- Holds the pivot of one sprung drive under a robot's floor plate, so that the drive can be taken out downward.
- Datum: floor plate's underside, 44 above the floor; x outward from the robot's middle, y = 0 on the pivot's centre line.
- Opening in the floor plate, on the left: from y -19 rearward between x 91 and 157, and from y 17 rearward beyond. On the right, the holes below are turned half round.
- Floor plate threads, M6: (70, ±9) and (170, 0). Reamed 5.05 holes: (60, 0) and (165, -11).
- Pivot block, standing in the opening: foot 34 × 32 centred at x 118.8, four M6 threads on 18 × 20, two 5 mm pins 24 apart along x, the inner round and the outer diamond, standing out 5.
- The drive must point straight within about 0.1°.
- Nothing may hang lower than 30 above the floor.
- Load: 270 N vertical, with 240 N along y at 31 above the datum. That is 366 N upward at the wheel, 56 outward of the block's middle, less 96 N downward from the spring, 9 inward of it; together they add 21 N m about y. The thrust, also at the wheel, adds 13.5 N m about the vertical.
- One design for left and right; 400 a year.

The bar must bridge a 66 mm opening and aim the drive. I choose a flat S235 bar, 128 × 40 × 8, laser-cut, then drilled and reamed in a jig.

Screws at x 70 and 170 make a 100 mm span. With 270 N at its middle the moment is 6.8 N m. Of the 21 N m from the wheel's overhang, 11 N m bend the bar outside the block, which makes 17.8 N m in all. Between two 6.6 mm screw holes 26.8 mm of width remains, which gives 62 MPa. The thrust also bends the bar edgewise, for another 8 MPa, and its twist adds about 9 MPa of shear. S235 yields at 235 MPa.

Pins do the aiming, so the screws can have clearance. Two are pressed into 4.98 holes, 106 mm apart, and enter the floor plate: a round one at x 60, and at x 165 a diamond one, with its lands across the line between them. Two round pins could jam on a few hundredths of scatter in the holes' distance. The block's pins slip into holes reamed 5.02.

The screws into the floor plate are countersunk flush. The block's button heads stand 3.3 mm below the bar, at 32.7 above the floor. The floor plate's holes on the right are turned half round, not mirrored, so the same bar turned half round serves the other side.

CAD program (FreeCAD, mm):

```python
"""Pivot carrier. Bridges the floor plate's opening under the pivot block; x = 0 in the middle of the robot, z = 0 on the bar's underside, 8 below the floor plate's."""

import FreeCAD as App
import Part
from FreeCAD import Vector

ARM_X = 138
BLOCK_L = 34
BLOCK_HOLES = (18, 20)
BUSH_FLANGE = 2
BLOCK_DOWEL = (4.98, 8)
END_PLAY = 0.4
BLOCK_DOWEL_PITCH = 24
CARRIER_SLIP = 5.02
BLOCK_X = ARM_X - BUSH_FLANGE - BLOCK_L / 2 - END_PLAY / 2
CARRIER_T = 8
CARRIER_W = 40
CARRIER_X0 = 52
PIVOT_CARRIER_X1 = 180
SPRING_CARRIER_HOLES, SPRING_CARRIER_DOWELS = [(70, -9), (70, 9)], [(60, 0)]
PIVOT_CARRIER_HOLES, PIVOT_CARRIER_DOWELS = [*SPRING_CARRIER_HOLES, (170, 0)], [*SPRING_CARRIER_DOWELS, (165, -11)]
CLEAR = {3: 3.4, 4: 4.5, 5: 5.5, 6: 6.6, 8: 9}
SUNK_HEAD = 2.24  # x d, ISO 10642


def grid(w, l, about=(0, 0)):
    """The corners of a hole pattern w x l; two holes if one size is 0."""
    return sorted({(about[0] + sx * w / 2, about[1] + sy * l / 2) for sx in (-1, 1) for sy in (-1, 1)})


def holes(points, d, depth=CARRIER_T):
    return [Part.makeCylinder(d / 2, depth, Vector(x, y, 0)) for x, y in points]


def countersinks(points, d, depth=10):
    """For ISO 10642 heads."""
    r = SUNK_HEAD * d / 2
    heads = [Part.makeCone(r, 0, r, Vector(x, y, 0)) for x, y in points]
    return [hole.fuse(head) for hole, head in zip(holes(points, CLEAR[d], depth), heads)]


def carrier_blank(x1):
    blank = Part.makeBox(x1 - CARRIER_X0, CARRIER_W, CARRIER_T, Vector(CARRIER_X0, -CARRIER_W / 2, 0))
    corners = [e for e in blank.Edges if e.BoundBox.ZLength > CARRIER_T / 2]
    return blank.makeFillet(5, corners)


carrier = carrier_blank(PIVOT_CARRIER_X1).cut([
    *holes(PIVOT_CARRIER_DOWELS, BLOCK_DOWEL[0]),
    *holes(grid(*BLOCK_HOLES, (BLOCK_X, 0)), CLEAR[6]),
    *holes(grid(BLOCK_DOWEL_PITCH, 0, (BLOCK_X, 0)), CARRIER_SLIP),
    *countersinks(PIVOT_CARRIER_HOLES, 6),
])

result = carrier.removeSplitter()
Part.show(result)
```
